At the end of each arm of a spraying drone, a box-shaped motor pod must be held on a carbon tube of 30 mm outside diameter. Taking the pod's inner end face and the tube's axis as datums, the pod is 60 mm wide and reaches from 23 mm above to 13 mm below the axis, with a finned lid down to 18.6 mm below; its end has M3 threads 26.7 mm to either side, 19.7 mm above and 9.7 mm below, and is open between them over a width of 46.8 mm, up to a roof 20.5 mm above the axis. The motor stands 74 mm beyond the face, lifts with 90 N and twists with 2.8 N m about the vertical. It must stay upright on the tube, a cable plug of 15.5 x 8.2 mm has to pass from tube to pod, and the yearly need is 1,800.

The motor's lift bends the joint by 90 x 0.123 = 11 N m at the mouth of the socket. I give the tube 46 mm of bore to spread that, at 30.1 mm so that it slides in.

A 14 mm collar at the mouth is slit and drawn together by an M4 screw, which takes up the 0.1 mm of play where the bending is greatest. A 3.2 mm cross hole near the pod takes a bolt through the tube. It keeps the motor upright and stops the pod pulling off if the clamp loosens.

The 4 mm flange covers the ends of both case and lid. A 2 mm spigot, 0.2 mm clear, guides it into the case. It centres the socket no closer than the four M3 screws do, as they too have (3.4 - 3) / 2 = 0.2 mm of play in their holes. The bore ends 3 mm before the pod's face in a floor that stops the tube, and the floor's 24 mm hole passes the plug, 17.5 mm across its corners.

The part is milled from a 6061-T6 block, as flange, round neck and clamp lug share no one axis of symmetry.

CAD program (build123d, mm):

```python
"""Pod socket."""

from build123d import *

def corners(x, y, x0=0, y0=0):
    return [(x0 + i * x, y0 + j * y) for i, j in ((1, 1), (-1, 1), (-1, -1), (1, -1))]


M3_CLEAR = 3.4
M3_CLOSE = 3.2
M4 = 4
M4_CLEAR = 4.5
ARM_D = 30
POD_W = 60
POD_TOP = 23
POD_BOTTOM = -13
POD_ROOF = 2.5
POD_BOSS = 6.6
POD_ROUND = 3.3
POD_SCREW_Y = (POD_W - POD_BOSS) / 2
POD_SCREWS = corners(POD_SCREW_Y, (POD_TOP - POD_BOTTOM - POD_BOSS) / 2, 0, (POD_TOP + POD_BOTTOM) / 2)
LID_T = 1.6
FIN_H = 4
SOCKET_L, SOCKET_FLANGE, SOCKET_FLOOR, SOCKET_NECK, SOCKET_BORE, SOCKET_WAY = 49, 4, 3, 34.5, ARM_D + 0.1, 24
SOCKET_SPIGOT, SOCKET_SPIGOT_ROUND, SOCKET_PLAY = 2, 5, 0.2
COLLAR_D, COLLAR_L, COLLAR_LUG_W, COLLAR_SCREW_Z, COLLAR_LUG_Z, COLLAR_BLEND = 40, 14, 14, -24, -29, 3.5
SLIT_W, SLIT_L, CROSS_X, SPOT_D, SPOT_DEPTH = 2, 20, -14, 8, 1
TO_PLUS_X = Rot(0, -90, 0)
TO_MINUS_X = Rot(0, 90, 0)
TO_MINUS_Y = Rot(-90, 0, 0)


def section(points, plane=Plane.XZ):
    """A polygon; a third number rounds that corner."""
    with BuildSketch(plane) as sketch:
        Polygon(*(p[:2] for p in points), align=None)
        for x, y, r in (p for p in points if len(p) == 3):
            fillet(sketch.vertices().sort_by_distance((x, y, 0))[0], r)
    return sketch.sketch


def socket_flange():
    low = POD_BOTTOM - LID_T - FIN_H
    return section([(y, z, POD_ROUND) for y, z in corners(POD_W / 2, (POD_TOP - low) / 2, 0, (POD_TOP + low) / 2)], Plane.YZ)


def socket_spigot():
    top = POD_TOP - POD_ROOF
    return section([(y, z, SOCKET_SPIGOT_ROUND) for y, z in corners(POD_W / 2 - POD_BOSS - SOCKET_PLAY, (top - POD_BOTTOM) / 2 - SOCKET_PLAY, 0, (top + POD_BOTTOM) / 2)], Plane.YZ)


def socket_collar():
    with BuildSketch(Plane.YZ.offset(-SOCKET_L)) as collar:
        Circle(COLLAR_D / 2)
        Rectangle(COLLAR_LUG_W, -COLLAR_LUG_Z, align=(Align.CENTER, Align.MAX))
        fillet([v for v in collar.vertices() if v.Y < -1], COLLAR_BLEND)
    return collar.sketch


COLLAR_SCREW_X = COLLAR_L / 2 - SOCKET_L
COLLAR_SEAT = COLLAR_LUG_W / 2 - SPOT_DEPTH

with BuildPart() as socket:
    extrude(socket_flange(), SOCKET_FLANGE, dir=(-1, 0, 0))
    extrude(socket_spigot(), SOCKET_SPIGOT, dir=(1, 0, 0))
    with BuildSketch(Plane.YZ):
        Circle(SOCKET_NECK / 2)
    extrude(amount=-SOCKET_L)
    extrude(socket_collar(), COLLAR_L, dir=(1, 0, 0))
    with Locations(Pos(-SOCKET_L, 0, 0) * TO_PLUS_X):
        CounterSinkHole(SOCKET_BORE / 2, SOCKET_BORE / 2 + 0.5, SOCKET_L - SOCKET_FLOOR, 90)
        Hole(SOCKET_WAY / 2)
    with Locations(*(Pos(0, y, z) * TO_MINUS_X for y, z in POD_SCREWS)):
        Hole(M3_CLEAR / 2, SOCKET_FLANGE)
    with Locations((-SOCKET_L, 0, 0)):
        Box(SLIT_L, SLIT_W, -COLLAR_LUG_Z, align=(Align.MIN, Align.CENTER, Align.MAX), mode=Mode.SUBTRACT)
    with Locations(Pos(COLLAR_SCREW_X, COLLAR_LUG_W, COLLAR_SCREW_Z) * TO_MINUS_Y):
        Hole(SPOT_D / 2, COLLAR_LUG_W - COLLAR_SEAT)
        Hole(M4_CLEAR / 2, COLLAR_LUG_W)
        Hole(M4 / 2)
    with Locations(Pos(CROSS_X, 0, 0) * TO_MINUS_Y):
        Hole(M3_CLOSE / 2)

result = socket.part
```
